- Job: foot of a laboratory scissor jack and, turned over, its deck. Two per jack, 4,000 a year.
- Datum: centre of the plate's outer face.
- Apparatus up to 180 × 180 mm stands on the outer face, which must be flat and unbroken. The plate may be up to 225 mm square.
- A fixed 5 mm axle crosses the plate 71 mm behind the datum and 11 mm in from the outer face. It is held at both ends.
- Two 17.6 mm rollers on a parallel axle at the same depth travel from 7 mm behind to 70 mm ahead of the datum. Their outer ends, rounded 2.5 mm, lie 97.5 mm to each side.
- The plate must guide the rollers sideways and keep them in when the jack is lifted by its deck.
- The linkage between the two axles reaches 89 mm to each side and must sink into the plate.
- Load: 300 N centred; up to 174 N at each roller.
- 130 °C, spills, ethanol; the jack must be light.

The rollers need a floor, a side guide and a hold-down, and one folded sheet gives all three. I take 2 mm 5052, which folds well and weighs a third of steel, laser-cut and bent, then powder coated.

The plate is 200 mm square. Two edges fold into 22 mm flanges with 9 mm lips. That leaves 18 mm inside for the 17.6 mm rollers, enough for the coat and a little play. The lips stop 91 mm from the centreline, 2 mm clear of the linkage, and still cover 6.5 mm of each roller's length. The inside bend radius is one sheet thickness, 2 mm, so the rollers' 2.5 mm rounded ends clear it. The other two edges stay open, so the plate slides over the rollers at assembly.

One 5.1 mm hole in each flange takes the fixed axle. The pair is drilled in line after folding, because bends scatter more than the 0.1 mm of play allows.

CAD program (OpenSCAD, mm):

```openscad
// Plate.

$fn = 96;

PLATE = 200;
SHEET = 2;
FLANGE = 22;
LIP = 9;
BEND_R = 2;  // inside; the least that the sheet bears
PIVOT_X = -71;
PIVOT_Z = FLANGE / 2;
AXLE_HOLE = 5.1;
eps = 0.1;

module rounded_rectangle(width, height, r) {
    offset(r = r)
        square([width - 2 * r, height - 2 * r], center = true);
}

module profile() {
    difference() {
        translate([0, PIVOT_Z])
            difference() {
                rounded_rectangle(PLATE, FLANGE, BEND_R + SHEET);
                rounded_rectangle(PLATE - 2 * SHEET, FLANGE - 2 * SHEET, BEND_R);
            }
        translate([0, FLANGE])
            square([PLATE - 2 * LIP, FLANGE], center = true);
    }
}

difference() {
    rotate([90, 0, 90])
        linear_extrude(height = PLATE, center = true)
            profile();
    translate([PIVOT_X, 0, PIVOT_Z])
        rotate([90, 0, 0])
            cylinder(h = PLATE + 2 * eps, d = AXLE_HOLE, center = true);
}
```
